A robot's slide is to stop after 125 mm of outward travel. Inside its barrel, of 32 mm bore, a thrust rod of 19.94 mm diameter moves forward, screwed into a holder at its rear. With the slide drawn in, the holder's front face is 160 mm from a rubber buffer. The buffer is a ring, 30 mm outside and 21 mm inside, fixed at the barrel's front.

Design the piece that travels with the rod and meets this buffer. The holder's front face carries a brittle ring magnet, 24 to 30 mm across, flush with its end. A bump brings about 1 J. Taken in about 1 mm of rubber, that peaks near 2 kN. The space is dry and lightly greased. We need 200 a year.

Travel sets the length: 160 - 125 = 35 mm. The outside is 31 mm, so the face covers the whole 30 mm buffer and still clears the barrel by 0.5 mm all round.

A plain tube's rear face would touch the magnet, which should not carry the blow. I therefore bond the tube to the rod with retaining compound, in a joint strong enough for all of it. The bore is 20.05 mm, which leaves a gap of about 0.05 mm for it. The joint has π × 20 × 35 = 2200 mm², so 2 kN loads it with only 0.9 MPa. This alone would not spare the magnet: a plain rear face would lie on it with no gap and still pass it part of the blow. The last 0.5 mm at the tube's rear is therefore turned down to 23 mm outside, so that it meets only the holder's metal within the magnet. Even all 2 kN on that rim, 21 to 23 mm across, would be about 30 MPa, which the aluminium bears easily.

Aluminium 6061 is enough, since the tube sees 2000 / 440 = 4.5 MPa in compression, and it adds little moving mass. It is turned from bar in two chuckings. Chamfers of 0.5 mm at all edges but the rim's outer one, which is only deburred, keep it from cutting the rubber and help it onto the rod.

CAD program (OpenSCAD, mm):

```openscad
// Stop tube.

$fn = 96;

LEAD_IN = 0.5;  // chamfer on seats and spigots
RADIAL_L = 230;
RADIAL_STROKE = 125;
REAR_SPIGOT = 7;
FRONT_SPIGOT = 5;
BUFFER_T = 3;
NUT_L = 30;
NUT_Z = REAR_SPIGOT + BUFFER_T;
HOLDER_Z = NUT_Z + NUT_L;
HOLDER_L = 22;
HOLDER_END = HOLDER_Z + HOLDER_L;
ROD_D = 20;
STOP_TUBE_D = 31;  // its face covers the whole buffer
STOP_TUBE_L = RADIAL_L - FRONT_SPIGOT - BUFFER_T - HOLDER_END - RADIAL_STROKE;
STOP_RIM_D = 23;  // its rear end meets the holder's metal only, clear of the magnet
STOP_RIM_L = 0.5;

module half_section() {
    outer_r = STOP_TUBE_D / 2;
    rim_r = STOP_RIM_D / 2;
    bore_r = (ROD_D + 0.05) / 2;

    polygon([
        [bore_r + LEAD_IN, 0],
        [rim_r, 0],
        [rim_r, STOP_RIM_L],
        [outer_r - LEAD_IN, STOP_RIM_L],
        [outer_r, STOP_RIM_L + LEAD_IN],
        [outer_r, STOP_TUBE_L - LEAD_IN],
        [outer_r - LEAD_IN, STOP_TUBE_L],
        [bore_r + LEAD_IN, STOP_TUBE_L],
        [bore_r, STOP_TUBE_L - LEAD_IN],
        [bore_r, LEAD_IN]
    ]);
}

rotate_extrude() half_section();
```
